An instrument has two ring motors, and one disc must serve on both shaft ends. On one it carries the stator; on the other it drives the friction ring. Zero is the disc's motor-side face.

- **Shaft:** step 17 mm with a flat 7.4 mm from the axis, 2.3 mm long. The 20 mm shoulder and a 20 mm nut clamp the disc, from either side.
- **Stator:** hub 42 mm across with a 30 mm bore, four M2.5 screws on radius 18. On its back is a ceramic ring, 52 to 60 mm across and 0.5 thick, which needs 1 mm of air.
- **Friction ring:** inner bore 44 mm, keyed by three 3 mm pins on radius 24.4 that stand 5.5 mm proud. A wave washer, 52.3 to 61.6 mm, presses on the disc with 120 N.
- **Lead:** a grommet for a 5 mm hole on radius 24.

Torque peaks at 0.65 N·m. The case is bored 62 mm. 6,000 a year.

One disc with both sets of features replaces two different parts, and a lathe makes nearly all of it. It is aluminium 6061-T6, with the stator's seat turned first.

The plate is 2.5 mm thick, just more than the shaft's step, so the nut clamps the disc and not the step. The bore has a matching flat, which carries the torque. The rim is 61.6 mm across: the wave washer has its full seat, and the disc still turns in the 62 mm bore.

A boss of 42 mm stands 1.5 mm high. Less the 0.5 mm ceramic, that leaves the 1 mm of air. A pilot just under 30 mm centres the stator. Inside it a 25 mm recess leaves room for nut or shoulder.

The M2.5 threads run through plate and boss, 4 mm in all. Three reamed holes take the pins; each pin carries 0.65/(3 × 0.0244), about 9 N.

The part in build123d (millimetres):

```python
"""Carrier. z points toward the motor from the disc's back; the brief's zero, the motor-side face, lies at z = 2.5."""

import math
from typing import NamedTuple
from build123d import *

SHRUNK = 0.3  # the smallest corner radius that an inset outline keeps
STEP_D = 17
STEP_FLAT = 7.4
STATOR_HUB = 42
STATOR_PILOT = 30
STATOR_BOLT_R = 18
WAVE_D = 61.6
STATOR_SEAT = 1.5
CARRIER_T = 2.5
DRIVE_PIN_R = 24.4
DRIVE_PIN_D = 3
LEAD_R = 24
LEAD_HOLE = 5
PITCH = {2: 0.4, 2.5: 0.45, 3: 0.5, 4: 0.7, 5: 0.8}
FRONT = Plane.XZ
UP = (0, 0, 1)
DOWN = (0, 0, -1)
CUT = Mode.SUBTRACT


def tan(degrees):
    return math.tan(math.radians(degrees))


def polar(r, degrees):
    return r * math.cos(math.radians(degrees)), r * math.sin(math.radians(degrees))


def circle_of(r, count, first=0):
    return [polar(r, first + 360 * k / count) for k in range(count)]


def outline(points, inset=0):
    """A face through corners (x, y) or (x, y, radius); a negative radius is a chamfer. inset moves every side inward."""
    spots = [Vector(p[0], p[1]) for p in points]
    hand = math.copysign(1, sum(a.cross(b).Z for a, b in zip(spots, spots[1:] + spots[:1])))
    ends = []
    for k, point in enumerate(points):
        before, after = (spots[k] - spots[k - 1]).normalized(), (spots[(k + 1) % len(spots)] - spots[k]).normalized()
        corner = spots[k] + Vector(0, 0, hand).cross(before + after) * (inset / (1 + before.dot(after)))
        r, turn = point[2] if len(point) > 2 else 0, math.atan2(before.cross(after).Z, before.dot(after))
        if r > 0:
            r = max(r - inset * math.copysign(1, turn * hand), SHRUNK)
            leg = r * math.tan(abs(turn) / 2)
            ends.append((corner - before * leg, corner + (after - before).normalized() * r * (1 / math.cos(turn / 2) - 1), corner + after * leg))
        else:
            ends.append((corner + before * r, None, corner - after * r))
    edges = []
    for (start, middle, end), following in zip(ends, ends[1:] + ends[:1]):
        if (end - start).length > 1e-6:
            edges.append(Edge.make_line(start, end) if middle is None else Edge.make_three_point_arc(start, middle, end))
        if (following[0] - end).length > 1e-6:
            edges.append(Edge.make_line(end, following[0]))
    return Face(Wire(edges))


def turned(profile, at=(0, 0, 0), way=UP, mode=Mode.ADD):
    """A profile of (radius, height) revolved about the line from at along way."""
    plane = Plane(at, z_dir=way)
    return revolve(plane * (FRONT * outline(profile)), Axis(at, way), mode=mode)


def flatted(d, flat):
    """A circle with one flat, so far from its centre toward +x."""
    half = math.sqrt(d * d / 4 - flat * flat)
    return Face(Wire([Edge.make_three_point_arc((flat, half), (-d / 2, 0), (flat, -half)), Edge.make_line((flat, -half), (flat, half))]))


class Hole(NamedTuple):
    """A machined hole from at along way. kind: drill, ream, tap, sink (90 degrees), mill (flat floor) or bore (milled, then bored)."""

    kind: str
    at: tuple
    way: tuple
    d: float
    depth: float
    blind: bool = False
    fine: float = 0

    @property
    def pitch(self):
        return self.fine or PITCH[self.d]

    @property
    def core(self):
        return round(self.d - self.pitch, 2) if self.kind == "tap" else self.d

    @property
    def drilled(self):
        """How deep the drill's full diameter goes."""
        return self.depth + (2 * self.pitch if self.kind == "tap" and self.blind else 0)

    def profile(self):
        r, core = self.d / 2, self.core / 2
        if self.kind == "sink":
            return [(0, -0.5), (r + 0.5, -0.5), (0, r)]
        if not self.blind:
            return [(0, 0), (r, 0), (r, self.depth), (0, self.depth)]
        below = [(core, self.depth), (core, self.drilled)] if self.kind == "tap" else []
        return [(0, 0), (r, 0), (r, self.depth), *below, (0, self.drilled + core * tan(20))]


def machine(holes):
    """Cuts the holes out of the part that is being built."""
    if holes:
        add([turned(hole.profile(), hole.at, hole.way, Mode.PRIVATE) for hole in holes], mode=CUT)


DRIVE_PINS, STATOR_BOLTS = circle_of(DRIVE_PIN_R, 3), circle_of(STATOR_BOLT_R, 4, 45)


def stator_seat(z, way):
    """From the face at z: the boss that the stator's hub is screwed on, with its pilot."""
    pilot = STATOR_PILOT / 2 - 0.02
    return [(STATOR_HUB / 2, z), (STATOR_HUB / 2, z + way * STATOR_SEAT), (pilot, z + way * STATOR_SEAT), (pilot, z + way * (STATOR_SEAT + 1), -0.3), (12.5, z + way * (STATOR_SEAT + 1))]


CARRIER = [(7, 0), (WAVE_D / 2, 0, -0.3), (WAVE_D / 2, CARRIER_T), *stator_seat(CARRIER_T, 1), (12.5, CARRIER_T), (7, CARRIER_T)]
CARRIER_HOLES = [Hole("drill", (0, LEAD_R, CARRIER_T), DOWN, LEAD_HOLE, CARRIER_T), *[Hole("ream", (x, y, CARRIER_T), DOWN, DRIVE_PIN_D, CARRIER_T) for x, y in DRIVE_PINS],
                 *[Hole("tap", (x, y, CARRIER_T + STATOR_SEAT), DOWN, 2.5, CARRIER_T + STATOR_SEAT) for x, y in STATOR_BOLTS]]
DRIVE_BORE = (STEP_D + 0.05, STEP_FLAT + 0.04)  # with the flat that takes a shaft's step

with BuildPart() as carrier:
    turned(CARRIER)
    extrude(flatted(*DRIVE_BORE), CARRIER_T, dir=UP, mode=CUT)
    machine(CARRIER_HOLES)

result = carrier.part
```
